Players of table football roll the ball in through a hole in the side wall. This piece lines that hole.
- Ball: 32 mm. It must pass freely, with at least 4 mm to spare.
- Wall: foil-faced MDF, 12 mm thick, with a 43 mm hole. The wall's top edge is 33 mm above the hole's centre.
- It must hide the hole's raw edge on the outside, where hands and balls rub all day, and have no sharp edge.
- It can be reached from both sides during assembly, but mustn't come out when a child pulls or pushes at it.
- Indoors, dry; 40,000 a year.

An ABS ring, pressed in from outside, lines the hole. Its bore is 39 mm, 7 mm more than the ball, and leaves a shank about 2 mm thick in the 43 mm hole. The shank is 0.08 mm oversize: enough to sit without rattling, too little to burst the board.

A flange 48 mm across and 1.8 mm thick covers the raw edge, with a 1.2 mm radius on its rim for the fingers. It ends 9 mm below the wall's top.

A light press fit in MDF won't hold against pulling. So the shank runs 3.6 mm past the inner face and carries a small bead, over which a separate collar snaps. Flange and collar then stop the ring both ways. The bead is smaller than the hole, so the ring still goes in from one side.

The mould parts at the flange, with two slides for the neck behind the bead. The bore widens slightly towards the inside, to draw.

The model, in FreeCAD:

```python
"""Serving ring."""

import FreeCAD as App
import Part
from FreeCAD import Vector

BOARD = 12
SERVE_HOLE = 43
SERVE_BORE = 39
SERVE_FLANGE = 48
SERVE_T = 1.8
PRESS = 0.08  # interference of the ring in the wall, on the diameter
NECK, BEAD, COLLAR_PLAY = 0.55, 0.38, 0.3  # the collar snaps over a bead on the ring's nose
SERVE_NOSE = 1.5


def turned(*outline):
    """A solid of revolution about z from (radius, z) corners."""
    corners = [Vector(r, 0, z) for r, z in outline]
    face = Part.Face(Part.makePolygon(corners + corners[:1]))
    return face.revolve(Vector(0, 0, 0), Vector(0, 0, 1), 360)


def bush_shank(bore, hole, collar_t, nose):
    """(radius, z) corners from the bore at the flange, through the wall, over the bead and back to the flange."""
    r, seat, neck, catch = bore / 2, (hole + PRESS) / 2, hole / 2 - NECK, -BOARD - collar_t - COLLAR_PLAY
    return [(r, 0), (r + 0.17, catch - nose), (neck - 0.2, catch - nose), (neck - 0.1, catch - 1.3), (neck + BEAD - 0.02, catch - 0.5), (neck + BEAD, catch), (neck, catch),
            (neck, -BOARD), (seat, 1 - BOARD), (seat, 0)]


ring = turned(*bush_shank(SERVE_BORE, SERVE_HOLE, SERVE_T, SERVE_NOSE), (SERVE_FLANGE / 2, 0), (SERVE_FLANGE / 2 - 0.1, SERVE_T), (SERVE_BORE / 2 + 0.1, SERVE_T))
top_edges = [e for e in ring.Edges if e.BoundBox.ZMin > SERVE_T - 0.01]
ring = ring.makeFillet(1.2, top_edges)

result = ring
Part.show(result)
```
